Please close the groove between two parts of a robot arm, each up to Ø75. It holds twelve screw heads that should be hidden, and splashes should stay out.

The floor of the groove is a smooth PTFE sleeve of Ø73. The groove is 7.65 mm wide from a fixed shoulder to the opposite face, which in one of two places turns at up to 180°/s. The cover should touch that face lightly all round.

It goes on last, over the Ø75 parts, and a technician moves it aside by hand to reach the screws. In the place where nothing turns, the part to pass over is a Ø75 barrel that lies across the groove's axis, some 110 mm long. It may stand up to 1.5 mm above Ø75, and must not come loose between 5 and 40 °C. Oily hands and splashes are normal. Yearly need: 4,000.

A stretched rubber ring needs no fastener and rolls aside by hand. NBR stands oil, and a plain ring is cheap to compression mould.

The bore is moulded at 71 mm, 2 mm under the Ø73 sleeve. Warming from 20 to 40 °C opens it by some 0.25 mm, so most of the stretch remains; a ring moulded to size would come loose. Passing over a straight Ø75 end stretches the bore by under 6%. Over the crosswise barrel the ring is drawn slantwise, round some 300 mm against the bore's 223: about 35% for a moment, which NBR bears several times over.

The wall is 2 mm. On its seat the band stands just under 1 mm above Ø75, inside the 1.5 mm allowed.

It is moulded 7.8 mm wide, 0.15 more than the groove. Stretching takes off some 0.1, so its edge presses only lightly on the opposite face. More would add drag where that face turns.

The part in OpenSCAD (millimetres):

```openscad
// Medium band.

$fn = 192;

GAP = 0.35;  // collar to the next housing
BAND_T = 1.0;
BAND_STRETCH = 2;  // a band's bore is moulded this much under its seat and stretched on
BAND_WIPE = 0.15;
RUN_OUT = 0.8;  // the seats of band and spigot go on behind the shoulder

d = 75;  // barrel diameter
band = 6.5;  // collar's length

module ring(bore, outside, width) {
    linear_extrude(width)
        difference() {
            circle(d = outside);
            circle(d = bore);
        }
}

ring(d - 2 * BAND_T - BAND_STRETCH, d, RUN_OUT + band + GAP + BAND_WIPE);
```
